We need the axle for a two-wheeled hose cart, 3,000 a year. Measure everything from the cart's centre plane.

- It passes through two 2 mm mild steel deck sides, outer faces at 160 mm each way, with 24.4 mm holes. It must not turn in them.
- Each wheel runs on two sealed ball bearings, 20 bore x 42 x 12, with inner rings 27 mm outside. The first ring's inboard face sits at 187 mm.
- Outward from there come: bearing, 24 mm spacer, bearing, 2 mm shim, 3 mm washer, and an M20 lock nut 24 mm high. The nut clamps the whole stack.
- Each wheel carries 220 N at 211 mm. Allow three times that for kerbs.

The cart lives outdoors and gets wet.

I take one mild steel bar right across and weld it to both deck sides, so the wheels' bending balances in the bar and the sheet carries only their upright load. The middle stays at its stock 24 mm, which enters the 24.4 mm holes.

Both ends are turned down to 19.98 mm, an easy slide fit for the bearings. That leaves a shoulder at 187 mm, 2 mm high, which backs the inner ring but stays below its 27 mm outside.

The nut stack ends at 264 mm, so I end the bar at 268 for full thread engagement. The M20 thread takes the outer 33 mm and stops where the bearings begin. A 1.8 mm chamfer starts the nut.

The worst bending is at the deck side: 660 N x 51 mm over 1,357 mm³ gives 25 MPa, far below yield. The journals and threads are masked when the frame is painted. That leaves them bare mild steel, which rusts in the wet, so they are greased before the bearings go on, and the ends that stand out of the nuts are greased again afterwards.

The model, in CadQuery:

```python
"""Axle."""

import cadquery as cq

AXLE_D = 20
AXLE_L = 536
AXLE_BAR, AXLE_PLAY, AXLE_SHOULDER = 24, 0.02, 187  # welded into the deck's sides; the bearings lie against its shoulders

result = (
    cq.Workplane("XY")
    .circle(AXLE_BAR / 2)
    .extrude(AXLE_SHOULDER, both=True)
    .union(
        cq.Workplane("XY")
        .circle((AXLE_D - AXLE_PLAY) / 2)
        .extrude(AXLE_L / 2, both=True)
        .faces("<Z or >Z")
        .edges()
        .chamfer(1.8)
    )
)
```
